A two-wheeled toy robot rests its front on a fixed foot that slides over printed card at 0.26 m/s. The foot must slip easily, leave no scratches, and ride up on the edge of a 1 mm map.

All heights are from the floor.

- Robot's underside: flat, at 3.0.
- Fixing hole: 4.2 wide across the direction of travel and 3.2 along it, straight up through a socket that ends at 8.0. The space above is free.
- Load: about 0.4 N while driving; 43 N when a child presses on the robot's top.
- Fitted from below by hand, without tools or adhesive.
- Mould without side actions.
- 20,000 a year.

Acetal slides well on card and is springy enough for a snap, so one moulded piece does both.

The running face is a dome 9 mm across and 2.4 mm high. A 1 mm card edge meets it at a slope of about 35° and so lifts it instead of stopping it. Its flat back sits on the robot's underside and takes the press directly: 43 N over some 50 mm² is 0.9 MPa.

Two legs, each 1 mm thick, go up through the hole. Their barbs catch 0.2 mm above the socket. Each leg bends 0.45 mm over 5.2 mm on the way in, a strain of 1.5 × 1 × 0.45 / 5.2² = 2.5 %, which acetal accepts.

The mould parts through the glide's axis, so the barbs need no slide. The price is a seam across the dome, which must be kept free of flash.

CAD program (build123d, mm):

```python
"""Glide."""

from functools import cache
from build123d import *

latch_play = 0.2  # behind each catch
skirt_z = 3
glide_d = 9
glide_dome_h = 2.4
stem_w, stem_t, stem_h, leg_t, glide_barb = 4, 3, 5, 1, 0.55


@cache
def make_glide():
    out, catch = stem_w / 2, skirt_z + stem_h + latch_play
    with BuildPart() as glide:
        with BuildSketch(Plane.XZ):
            with BuildLine():
                TangentArc((0, 0), (glide_d / 2, glide_dome_h), tangent=(1, 0))
                Polyline((glide_d / 2, glide_dome_h), (glide_d / 2, skirt_z), (0, skirt_z), (0, 0))
            make_face()
        revolve(axis=Axis.Z)
        with BuildSketch(Plane.XZ):  # two snap legs
            Polygon((out - leg_t, skirt_z), (out, skirt_z), (out, catch), (out + glide_barb, catch), (out + glide_barb, catch + 0.3),
                    (out - 0.3, catch + 1.8), (out - leg_t, catch + 1.8), align=None)
            mirror(about=Plane.YZ)
        extrude(amount=stem_t / 2, both=True)
    return glide.part


result = make_glide()
```
